At the end of a model crane's hoist cord hangs a block that holds a sheave and a swinging hook, and whose weight helps to keep the cord taut. The 0.6 mm cord is tied to the block's top in the middle; the sheave is 8 mm across and 2.2 mm wide, and the hook's crosshead is 4.2 mm across and 5.8 mm long. Both turn on 2 mm rivets made for a grip of 10 mm, and the hook must swing freely under a load of 0.5 N. For indoor display, 10,000 are wanted a year.

Weight is useful here, so the block is die-cast zinc, painted. The two cheeks alone weigh about 3 g.

They stand 6.2 mm apart, which gives the crosshead 0.2 mm a side. The sheave is narrower, so a tapered boss on each cheek reaches in and leaves it 2.6 mm. Outside, low bosses bring the width over the rivets to 10 mm.

The cheeks are about 1.6 mm thick and round, with a 6.3 mm radius that covers the sheave. The hook's rivet lies 7.8 mm below the sheave's, so the crosshead passes 1.7 mm under the sheave's rim.

A 2.2 mm bar joins the cheeks at the top, and the cord is tied around it. The room between the cheeks widens by a degree from the middle to both edges, so two die halves form it. Slides from the sides form the outsides and the 2.1 mm rivet holes.

The model, in CadQuery:

```python
"""Hook block."""

from math import radians, tan
import cadquery as cq

DRAFT = 1
PLAY = 0.2  # across a running, glued or staked fit
PIN_D = 2
RIVET_HOLE = PIN_D + PLAY / 2
SHEAVE_W = 2.2
BLOCK_R, BLOCK_SLOT_Y, BLOCK_Y, BLOCK_SHEAVE_Z, HOOK_PIN_Z = 6.3, 3.1, 5, -7, -14.8


def lean(height, draft=DRAFT):
    return height * tan(radians(draft))


block = (
    cq.Workplane("XZ")
    .moveTo(0, BLOCK_SHEAVE_Z)
    .circle(BLOCK_R)
    .extrude(BLOCK_Y - 0.3, both=True)
    .polyline([(-1.2, 1.3), (-4.4, -2.5), (4.4, -2.5), (1.2, 1.3)])
    .close()
    .extrude(BLOCK_Y - 0.3, both=True)
    .polyline([(-2.4, -12), (-2.4, HOOK_PIN_Z - 1), (-1.2, HOOK_PIN_Z - 2.8), (1.2, HOOK_PIN_Z - 2.8), (2.4, HOOK_PIN_Z - 1), (2.4, -12)])
    .close()
    .extrude(BLOCK_Y - 0.3, both=True)
    .pushPoints([(0, HOOK_PIN_Z)])
    .circle(4 / 2)
    .extrude(BLOCK_Y, both=True)
    .pushPoints([(0, BLOCK_SHEAVE_Z)])
    .circle(3.6 / 2)
    .extrude(BLOCK_Y, both=True)
)

slot = (
    cq.Workplane("XY", origin=(0, 0, -25))
    .polyline([(x, side * (BLOCK_SLOT_Y + lean(abs(x)))) for side in (-1, 1) for x in (8 * side, 0, -8 * side)])
    .close()
    .extrude(30)
)
block = block.cut(slot)

block = block.union(cq.Workplane("XZ").circle(2.2 / 2).extrude(4, both=True))  # becket

boss_length = BLOCK_SLOT_Y + 0.3 - (SHEAVE_W / 2 + 0.2)
for side in (-1, 1):
    boss = cq.Solid.makeCone(
        6 / 2,
        6 / 2 - lean(boss_length, 5),
        boss_length,
        cq.Vector(0, side * (BLOCK_SLOT_Y + 0.3), BLOCK_SHEAVE_Z),
        cq.Vector(0, -side, 0),
    )
    block = block.union(cq.Workplane(obj=boss))

rivet_holes = (
    cq.Workplane("XZ")
    .pushPoints([(0, BLOCK_SHEAVE_Z), (0, HOOK_PIN_Z)])
    .circle(RIVET_HOLE / 2)
    .extrude(40, both=True)
)

result = block.cut(rivet_holes)
```
